A floor robot's cast iron foot needs two guides for the transport shoes that dealers set down on it from above. Each guide stands upright on a milled face 46 mm across, over an M12 hole threaded 22 mm deep, and must centre a 31 mm hole in the shoe that may arrive 10 mm off line; it may rise 60 mm and takes side knocks of up to 500 N at its tip, but no lifting load. The shop floor is dusty and sometimes wet, and we need 3,000 a year.

The guide has to catch a hole that is 10 mm out and then centre it closely, so it is a cone on a short cylinder. The tip is 8 mm across, which catches a 31 mm hole up to 11.5 mm off line. The cone widens over 34 mm to a 30 mm land, 8 mm high, which leaves 0.5 mm all round.

It is turned from C45 in one piece with its M12 stud, 18 mm long, and blackened. A relief under the shoulder lets the 30 mm face seat fully. A 500 N knock at the 42 mm tip gives 21 Nm. The face is 30 mm outside and 12 mm inside, so its edge starts to lift when the moment exceeds the preload times 4.35 mm; 4.8 kN of preload keeps it shut. At a friction of 0.15 that also holds 720 N sideways, so the pin does not slide. It takes about 14 Nm of tightening, most of it lost to friction under the wide face. There are no spanner flats, so the pin is gripped on the land with toothed pliers, at 70 N on the handle 200 mm out, and any burr is filed off.

CAD program (CadQuery, mm):

```python
"""Locating pin."""

import cadquery as cq

PITCH = 1.75
PIN_SIZE = (30, 42)

# A thread under z = 0 with its relief, DIN 76.
size, length = 12, 18
edge = 0.5
relief_z = -2.5 * PITCH
relief_r = (size - 1.5 * PITCH) / 2

PIN_PROFILE = [
    (0, -length),
    (size / 2 - edge, -length),
    (size / 2, -length + edge),
    (size / 2, relief_z - edge),
    (size / 2 - edge, relief_z),
    (relief_r, relief_z),
    (relief_r, 0),
    (PIN_SIZE[0] / 2, 0),
    (PIN_SIZE[0] / 2, 8),
    (4, PIN_SIZE[1]),
    (0, PIN_SIZE[1]),
]

result = cq.Workplane("XZ").polyline(PIN_PROFILE).close().revolve(360, (0, 0), (0, 1))
```
